An outdoor inspection robot carries its battery on the floor of a sealed tub. This part keeps one end of the battery from sliding along the robot.

- The battery has a flat upright end, 236 mm wide and 160 mm high, and weighs 14.5 kg. It is lifted out upward.
- Play at the end: 0.5 mm at most.
- The floor is 3 mm aluminium 5052 sheet, painted after all work on it. It must stay watertight to IP55.
- Gearboxes hang 26 mm above the floor, starting 7 mm beyond the battery's end.
- In a collision at 10 g the battery pushes with 1,400 N.
- Two per robot, 600 a year.

The stop has to be low, because the gearboxes leave 26 mm of height and start 7 mm from the battery. An angle with 20 mm legs fits under them.

I cut it from 3 mm 5052, the floor's own alloy, and bend it once. It can then be welded down, and the floor needs no holes to seal. The foot points away from the battery, so its long weld stays clear of the pack. The upright leg stands 0.3 mm from the battery's end.

At 160 mm long it bears on the middle two thirds of the battery's width. With 1,400 N at half height, the bending moment is 14 N·m on a section modulus of 160 × 3² / 6 = 240 mm³. That gives 58 MPa, against a yield near 190 MPa for the unwelded sheet. Beside the weld the sheet is softer and yields near 90 MPa, which still holds. A 2 mm sheet has only 160 × 2² / 6 = 107 mm³ and would see 131 MPa. That is 46% over the yield beside the weld, and such a knock could bend the foot there.

The push also tips the angle over the far edge of its foot, which would prise the long weld open from its root if it held alone. The foot lies flat for 14 mm, so the bend lifts with about 14 N·m / 14 mm = 1,000 N. Three welds, each 20 mm long, hold it down in the hollow between bend and floor, one in the middle and one at each end. With a throat of 2 mm the lift puts 1,000 / (3 × 20 × 2) = 8 MPa on them. They are dressed flush with the upright so that they clear the battery. The inner bend radius equals the sheet's thickness.

CAD program (build123d, mm):

```python
"""Battery rail."""

from build123d import *

BATTERY_RAIL_L, BATTERY_RAIL_LEG, BATTERY_RAIL_T = 160, 20, 3


def chamfered(points):
    """A closed outline; a third number on a point is the chamfer of that corner."""
    out = []
    for before, p, after in zip(points[-1:] + points[:-1], points, points[1:] + points[:1]):
        here = Vector(*p[:2])
        out += [here + (Vector(*q[:2]) - here).normalized() * p[2] for q in (before, after)] if len(p) > 2 else [here]
    return [(v.X, v.Y) for v in out]


def outline(points, r=0):
    with BuildSketch() as s:
        with BuildLine():
            Polyline(*chamfered(points), close=True)
        make_face()
        if r:
            fillet(s.vertices(), r)
    return s.sketch


def prism(sketch, zs, on=Plane.XY, mode=Mode.ADD):
    extrude(on.offset(zs[0]) * sketch, amount=zs[1] - zs[0], dir=on.z_dir, mode=mode)


def beside(points, d, closed=True):
    """The line that runs d to the left of the points, with sharp corners."""
    p = [Vector(*q) for q in points]
    normals = [(b - a).normalized().rotate(Axis.Z, 90) for a, b in zip(p, p[1:] + p[:1])]
    pairs = zip(normals[-1:] + normals[:-1], normals) if closed else zip(normals[:1] + normals[:-1], normals[:-1] + normals[-2:-1])
    return [((v := q + (m + n) * (d / (1 + m.dot(n)))).X, v.Y) for q, (m, n) in zip(p, pairs)]


def folded(points, t, r):
    """Section of a bent sheet: one face follows the points, the metal lies on their left; r is the inner radius."""
    other = beside(points, t, closed=False)
    with BuildSketch() as s:
        add(outline(points + other[::-1]))
        for a, b, c, inner in zip(points, points[1:], points[2:], other[1:]):
            left = (b[0] - a[0]) * (c[1] - b[1]) > (b[1] - a[1]) * (c[0] - b[0])
            for corner, radius in ((b, r + t * left), (inner, r + t * (not left))):
                fillet(s.vertices().sort_by_distance((*corner, 0))[0], radius)
    return s.sketch


# Welded to the floor along the foot's far edge, and by three 20 mm welds under the bend, dressed flush with the upright
with BuildPart() as p:
    prism(folded([(0, BATTERY_RAIL_LEG), (0, 0), (BATTERY_RAIL_LEG, 0)], BATTERY_RAIL_T, BATTERY_RAIL_T), (-BATTERY_RAIL_L / 2, BATTERY_RAIL_L / 2), Plane.YZ)

result = p.part
```
